- Seals a steel cover plate over each hose port of a hydraulic motor during storage and transport. It is taken off when the hoses go on.
- Datum: the port's centre. The port is 32 mm in diameter and must be closed completely.
- Four M14 bolts pass through at 31.8 x 66.7 mm and clamp the cover down.
- The machined face reaches at least 28 mm from the centre across the port's narrow side and 47 mm along its long side.
- No pressure; remains of mineral oil inside, rain and paint spray outside.
- Two a motor, 6,000 a year.

This piece only keeps oil in and dirt out until the hoses are fitted, so it should be cheap and quick to make. A steel-rule die cuts it from NBR sheet, which stands mineral oil.

There is no hole in the middle: the sheet itself lies across the port. At 1 mm thick it evens out the faces without being squeezed far out by the bolts. The outline is 53 x 94 mm, which covers the sealing area round port and bolts and keeps paint and rain off it. The corners have a 10 mm radius.

The bolt holes are 15 mm, so the bolts pass freely, and at least 3 mm of rubber remains between hole and edge.

CAD program (FreeCAD, mm):

```python
"""Port gasket."""

import FreeCAD as App
import Part
from FreeCAD import Vector

PORT_BOLTS = (31.8, 66.7)
PORT_COVER = (53, 94)
COVER_CORNER = 10
GASKET = 1
M14_HOLE = 15


def grid(size):
    return [(i * size[0] / 2, j * size[1] / 2) for i, j in ((1, 1), (-1, 1), (-1, -1), (1, -1))]


thickness = GASKET

width, length = PORT_COVER
cover = Part.makeBox(width, length, thickness, Vector(-width / 2, -length / 2, 0))
corners = [e for e in cover.Edges if e.BoundBox.ZLength > thickness / 2]
cover = cover.makeFillet(COVER_CORNER, corners)

holes = [Part.makeCylinder(M14_HOLE / 2, thickness + 2, Vector(x, y, -1)) for x, y in grid(PORT_BOLTS)]
cover = cover.cut(holes)

result = cover
Part.show(result)
```
